- Carries the lift motor at the top of a stainer's moving column.
- Datum: the lift screw's axis; z from the mount's underside; y toward the column plate.
- Motor: NEMA 14, 35 square, standing on top with its screw pointing down. Pilot 22 in diameter, four M3 threads on a 26 square.
- Column plate: a vertical face at y 26, 35 wide, 8 thick. The mount stands out from it.
- Home sensor: threaded M8 x 1 over its whole length, vertical, at y -27, with a single nut, 13 across flats, on top.
- A rubber bumper, 10 in diameter, sits under the mount at y 18 and stops the lift.
- A thin cover passes at y -39 and x 19.
- Load: 40 N along the screw either way, when the motor stalls.
- The column travels, so low mass helps. 300 a year.

The mount is a short cantilever that must hold the motor square to the column. Aluminium 6061 flat bar, 35 x 8 mm, keeps it light. The seating end is milled square, then the motor's holes are cut.

It is 65 mm long, from the column plate to the cover. A 22.2 mm bore centres the motor, and four 3.4 mm holes let its screws in from below. The sensor's hole at y -27 leaves the nut about 2 mm from the motor's body. A plain 8 mm hole would give the single nut nothing to pull against and leave the sensor loose, so the hole is a 7 mm core tapped M8 x 1 right through. The sensor screws in to its height, and the nut locks it there.

Two M3 threads in the end, 14 mm apart and 9 mm deep, fix it to the plate. A stall puts 40 N at 26 mm, or 1040 N mm. About the end's edge, 4 mm from the screws, that is 260 N, or 130 N a screw, which M3 carries easily. Across the bore 12.8 mm of width remains, and the stress there is about 2 MPa.

CAD program (CadQuery, mm):

```python
"""Motor mount."""

import cadquery as cq

CLEAR = {3: 3.4, 4: 4.5}
COLUMN_W = 35
PLATE = 8
LIFT_GUIDE = dict(rail=(12, 8), pitch=25, car=(45.4, 27), gap=3, high=13, holes=20, deep=3.5)  # miniature profile rail 12
BLOCK_T = 26
PLATE_Y = BLOCK_T / 2 + LIFT_GUIDE["high"]
NEAR_Y = -39
SENSOR_Y = -27
NEMA14 = 26
PILOT = 22.2
SHELF_SCREWS = (-7, 7)
SHELF_TAP = 9


def tapped(wp, points, d, depth):
    """Blind tapped holes, with the core hole 3 deeper."""
    core = {3: 2.5, 4: 3.3}[d]
    return wp.pushPoints(points).hole(d, depth).pushPoints(points).hole(core, depth + 3)


def shelf():
    plate = cq.Workplane("XY", origin=(0, NEAR_Y, 0)).box(
        COLUMN_W, PLATE_Y - NEAR_Y, PLATE, centered=(True, False, False)
    )
    end = plate.faces(">Y").workplane(origin=(0, PLATE_Y, PLATE / 2))
    return tapped(end, [(x, 0) for x in SHELF_SCREWS], 3, SHELF_TAP)


result = (
    shelf()
    .faces(">Z")
    .workplane(origin=(0, 0, PLATE))
    .hole(PILOT)
    .rarray(NEMA14, NEMA14, 2, 2)
    .hole(CLEAR[3])
    .pushPoints([(0, SENSOR_Y)])
    .hole(7)  # core of the sensor's M8 x 1 thread, tapped right through
)
```
